This plate lies under the four arms of a small quadcopter and carries its nose. A second plate above the arms completes the clamp and carries the tail. Datum: the frame's centre, x right, y to the nose.

- Arm screws, M3, enter from below at (±22.1, ±20.7) and (±7.2, ±10.7). At assembly the plate drops over them as they stand.
- M3 posts stand on it at (±12, 30) and (±12, 71).
- Two upright camera plates each put one square-cornered tab, 5.8 mm long and 2.0 to 2.1 mm thick, into it at (±12, 63.2), long side along y.
- A soft bumper wraps the front edge, which lies near y = 77.
- Full thrust presses 73 N down at each inner arm screw and bends the plate across x = 0 with 1,300 N mm.
- Wires and fingers touch its edges. Low mass matters.
- 5,000 a year.

The plate needs stiffness at the clamp and little more than a rim at the nose. I rout it from 2.5 mm phenolic laminate. At x = 0 about 33 mm of width lies between the tail notch and the first window, so the stress is 6 x 1,300 / (33 x 2.5²) = 38 MPa, against roughly 100 MPa for the sheet.

Ears reach out round the outer arm screws. Ahead of the clamp the body narrows to 31 mm, and windows take out mass between the posts. The clamp holes are 3.2 mm, with a 0.3 mm lead-in below so that the plate drops over eight standing screws.

The tab slots are 6 x 2.2 mm, which leaves play even for the thickest tab. A round cutter can't leave square corners, so small dogbones clear them, and larger reliefs sit on the inner side. Both faces' outer and window edges are broken by 0.2 mm to spare wires and fingers.

CAD program (build123d, mm):

```python
"""Lower plate."""

import math
from build123d import *

LOWER_T = 2.5
CAMERA_T = 2
EDGE_BREAK = 0.2
MOUTH = 0.3  # lead-in of the clamp's holes, on the side from which the screws enter
WHEELBASE = 225
MOTOR_ANGLE = 36.3
ARM_ANGLE = 33.8
MOTOR_X = WHEELBASE / 2 * math.cos(math.radians(MOTOR_ANGLE))
MOTOR_Y = WHEELBASE / 2 * math.sin(math.radians(MOTOR_ANGLE))
ARM_AXES = Plane((MOTOR_X, MOTOR_Y, 0)).rotated((0, 0, ARM_ANGLE))
ARM_BOLTS = [(-82.5, 0), (-100.5, 0)]
M3_CLOSE = 3.2
STANDOFF_X = 12
STANDOFF_END_Y = 71
STANDOFF_MID_Y = 30
BODY_HALF_W = 15.5
TAB_PLAY = 0.2  # along and across, for sheet that is up to 0.1 over its thickness
TAB_FRONT_Y = 63.2
SLOT_L = 6
SLOT_W = CAMERA_T + TAB_PLAY
RELIEF_D = 1.5
DOGBONE_R = 0.5  # clears the square corners of tabs and slots
DOGBONE = DOGBONE_R / math.sqrt(2)
LOWER_OUTLINE = [(0, -15.3, 2), (11.5, -24.3, 5), (24, -27.6, 4), (29, -21.3, 4), (15.3, 4.5, 1.5), (30.2, 19.7, 6.5),
                 (BODY_HALF_W, 38.5, 25), (BODY_HALF_W, 74.8, 2), (0, 77, 12)]
LOWER_CENTRE_WINDOWS = [[(0, 43.8, 1.7), (6.1, 64, 1.5), (0, 68.6, 1.5)],
                        [(0, 16.7, 1.2), (5.8, 21, 1.2), (2, 26.4, 1.5)]]
LOWER_SIDE_WINDOWS = [[(9.7, 53, 1.1), (4.2, 41, 2), (4.2, 33.2, 1.1), (9.7, 39, 1.5)]]


def flipped(corners, sx=1, sy=1):
    return [(sx * x, sy * y, r) for x, y, r in corners]


def whole(half):
    """The corners of an outline that is symmetric about the y axis."""
    return half + flipped([c for c in reversed(half) if c[0]], sx=-1)


def windows(centre, side):
    return [whole(w) for w in centre] + side + [flipped(w, sx=-1) for w in side]


def blends(corners):
    """Anticlockwise round an outline, each corner's arc: its start, end, centre and radius (negative if hollow)."""
    if sum(a[0] * b[1] - b[0] * a[1] for a, b in zip(corners, corners[1:] + corners[:1])) < 0:
        corners = corners[::-1]
    points, arcs = [Vector(x, y) for x, y, _ in corners], []
    for k, corner in enumerate(points):
        come, go = (corner - points[k - 1]).normalized(), (points[(k + 1) % len(points)] - corner).normalized()
        turn = math.atan2(come.cross(go).Z, come.dot(go))
        radius = math.copysign(corners[k][2], turn)
        leg = radius * math.tan(turn / 2)
        start = corner - come * leg
        arcs.append((start, corner + go * leg, start + Vector(-come.Y, come.X) * radius, radius))
    return arcs


def rounded(corners, plane=Plane.XY):
    """A sketch of the outline through the corners, each with its radius."""
    arcs = blends(corners)
    with BuildSketch(plane) as sketch:
        with BuildLine():
            for before, (start, end, _, radius) in zip(arcs[-1:] + arcs, arcs):
                Line(before[1], start)
                if radius:
                    RadiusArc(start, end, -radius)
        make_face()
    return sketch.sketch


def pair(x, y):
    return [(x, y), (-x, y)]


def four(x, y):
    return pair(x, y) + pair(x, -y)


CLAMP_HOLES = [p for bolt in ARM_BOLTS for p in four(*tuple(ARM_AXES.from_local_coords(bolt))[:2])]
NOSE_POSTS = pair(STANDOFF_X, STANDOFF_END_Y) + pair(STANDOFF_X, STANDOFF_MID_Y)
LOWER_SLOTS = pair(STANDOFF_X, TAB_FRONT_Y)


def slot_reliefs(slots):
    """Centres of the reliefs that clear the two inner corners of each tab slot."""
    return [(x - math.copysign(SLOT_W / 2, x), y + end * (SLOT_L - RELIEF_D) / 2) for x, y in slots for end in (1, -1)]


def tab_slots(slots):
    """A sketch of the tab slots, with their reliefs and dogbones."""
    with BuildSketch() as sketch:
        with Locations(*slots):
            Rectangle(SLOT_W, SLOT_L)
            with GridLocations(SLOT_W - 2 * DOGBONE, SLOT_L - 2 * DOGBONE, 2, 2):
                Circle(DOGBONE_R)
        with Locations(*slot_reliefs(slots)):
            Circle(RELIEF_D / 2)
    return sketch.sketch


def sheet_edges(part):
    """The edges of both faces: left sharp, they cut wires and fingers."""
    return part.faces().filter_by(Plane.XY).edges()


def from_below(points):
    return Locations(*[Location((x, y, 0), (180, 0, 0)) for x, y in points])


with BuildPart() as plate:
    extrude(rounded(whole(LOWER_OUTLINE)), LOWER_T)
    for window in windows(LOWER_CENTRE_WINDOWS, LOWER_SIDE_WINDOWS):
        extrude(rounded(window), LOWER_T, mode=Mode.SUBTRACT)
    chamfer(sheet_edges(plate), EDGE_BREAK)
    extrude(tab_slots(LOWER_SLOTS), LOWER_T, mode=Mode.SUBTRACT)
    with Locations(*NOSE_POSTS):
        Hole(M3_CLOSE / 2)
    with from_below(CLAMP_HOLES):
        CounterSinkHole(M3_CLOSE / 2, M3_CLOSE / 2 + MOUTH, counter_sink_angle=90)

result = plate.part
```
